Each upright of a forklift's mast is a rolled channel, 103 mm deep and 40 mm wide with 12 mm walls, standing from 120 to 2,155 mm above the floor. Alone it flexes too much. A flat bar, 40 by 12 mm, will run behind it as a second flange; this part joins the two.

- It is welded to the outside of the channel's rear flange and to the bar, on the middle line of both.
- Cross ties, cut to fit, are welded between the left and right ones at heights of 120 to 320 and 870 to 975 mm.
- The mast carries 8.75 kNm from the load, half on each upright. At full lift the carriage's rollers press on each channel with 13.7 kN, 320 mm apart.
- The upright should become at least twice as stiff fore and aft as the bare channel.
- Two for each mast, 300 a year.

Stiffness comes from distance. Welded straight onto the channel, the rear bar would raise its second moment of area from 2.49 to only 3.77 million mm⁴. Held 25 mm further back by this rib, it gives 5.72 million, or 2.3 times the bare channel.

So the rib is a flat bar, 12 mm thick and 25 mm deep. Between the rollers the shear along its joint is about 100 N/mm, which is 8 MPa over 12 mm, so thickness is no worry. I keep it at 12 mm, like the walls it joins, for even welding.

It runs the full 2,035 mm, because the roller forces travel with the carriage and no part of the mast is spared. Short pieces would save little and leave the rear bar unsupported between them. The side faces stay flat and unbroken, so the cross ties can be welded on at their heights.

S355 matches the rest of the mast. The bar is bought to section and only sawn to length.

The model, in CadQuery:

```python
"""Rail rib. It stands on z = 0, which is 120 mm above the floor; x runs across the truck and y fore and aft."""

import cadquery as cq

MAST_LOW = 120
MAST_TOP = 2155
RIB = (12, 25)


def flat_bar(w, h, length):
    return cq.Workplane("XY").rect(w, h).extrude(length)


result = flat_bar(*RIB, MAST_TOP - MAST_LOW)
```
